Four of these stand on the back plate of an ion source, inside the vacuum. They carry the ring that holds the discharge chamber, and each also carries a ceramic comb that supports the RF coil. We need 160 a year.

- Back plate to ring: 182 mm, between parallel faces.
- An M6 screw enters each end on one common axis, 8 mm deep at the back plate and 11 mm at the ring.
- The comb's flat face lies 8 mm to the side of that axis. Its two M4 screws point at the axis, 115 and 149 mm from the back plate, and reach 5.5 mm in.
- With the source on its side, ring and chamber weigh 6 kg, so each post takes 15 N across its front end.
- The axis is about 172 mm from the source's centre. Near the posts the live coil reaches a radius of 138 mm, and water tubes begin at 192 mm.
- Up to 350 °C; no trapped gas.

Length, screw places and one flat side are given; the section is mine to choose. I saw the post from 16 mm square 304L bar. A square bar brings the comb's flat with it, 8 mm from the axis, where round bar would need milling.

Strength does not decide the size: 15 N × 182 mm / 683 mm³ is 4 MPa. The 16 mm leaves 5 mm of steel round each M6 thread. It also keeps the post 26 mm from the live coil and 11 mm from the water tubes.

The M6 holes are 14 mm deep, 3 mm more than the longer screw needs. They are blind, so they need vented screws. The two M4 holes run right through and pump out by themselves.

Both ends are alike, but the M4 holes are not central, so the post has to be fitted the right way up.

CAD program (OpenSCAD, mm):

```openscad
// Post.

$fn = 96;

BACK_Z = 6;
BACK_T = 12;
SPACER_Z = 200;
POST_W = 16;
POST_TAP = 14;
COIL_PITCH = 16;
COIL_Z = 118;
NOTCHES = 4;
COMB_SCREW_PITCH = 34;
BACK_FRONT_Z = BACK_Z + BACK_T;
POST_L = SPACER_Z - BACK_FRONT_Z;
COMB_SCREW_ZS = [for (side = [-1, 1]) COIL_Z + NOTCHES * COIL_PITCH / 2 + side * COMB_SCREW_PITCH / 2];
eps = 0.01;

module post() {
    difference() {
        translate([-POST_W / 2, -POST_W / 2, 0])
            cube([POST_W, POST_W, POST_L]);

        // M6, POST_TAP deep into each end
        for (z = [0, POST_L])
            translate([0, 0, z])
                cylinder(h = 2 * POST_TAP, d = 6, center = true);

        // M4
        for (z = COMB_SCREW_ZS)
            translate([0, 0, z - BACK_FRONT_Z])
                rotate([90, 0, 0])
                    cylinder(h = POST_W + 2 * eps, d = 4, center = true);
    }
}

post();
```
